- Covers the coils in the plug-in probe of a roughness tester, and is where the user grips the probe to change it.
- Datum: the shoulder on the probe's core, x = 0 (mm).
- It slides over the core, 7.97 diameter, up to that shoulder, which is 9.5 across, and is glued there.
- At x 35 its far end meets the socket's sleeve, 9.5 outside, its 8 bore chamfered to 8.9 at the mouth. This contact sets how deep the probe plugs in.
- Runs in a channel 12 wide. The axis is 5.4 above the work and must be able to rise 1.3 below a roof 6.1 above it.
- Pulled out by oily fingers against 3.6 N. They reach it through a gap in the channel's walls, open from the work up to 3.5 above it, and from x -5 to 19 with the probe drawn in.
- 1,500 a year.

The length of 35 mm and the 8 mm bore follow from the core and the socket; what is left to choose is the outside.

At 9.5 mm the tube is flush with the shoulder and the sleeve, so nothing catches when the probe slides. It clears the work by 0.65 mm and the roof by 1.35 mm. The wall is 0.75 mm, and its end covers the narrow rim of the sleeve.

Oily fingers slip on a smooth tube. Five grooves, 1.1 mm wide and 6 mm apart, give them edges to pull on. They are only 0.2 mm deep, which leaves 0.55 mm of wall. With the probe drawn in, only the first three, at x 6, 12 and 18, lie in the gap; the other two come into it as the probe slides out.

I turn it from 303 stainless, which cuts well and needs no plating where hands would wear it off. Outside, grooves and bore come from one chucking, so the wall stays even.

The model, in CadQuery:

```python
"""Pickup trunk. A cover over the sensor mount, grooved for the fingers."""

import cadquery as cq

TRUNK_D = 9.5
TRUNK_L = 35
TRUNK_BORE = 8
GRIP_XS = range(6, 31, 6)
GRIP = (1.1, 9.1)

width, root = GRIP
trunk = cq.Workplane("YZ").circle(TRUNK_D / 2).circle(TRUNK_BORE / 2).extrude(TRUNK_L)
for x in GRIP_XS:
    groove = cq.Workplane("YZ", origin=(x, 0, 0)).circle(TRUNK_D).circle(root / 2).extrude(width)
    trunk = trunk.cut(groove)

result = trunk
```
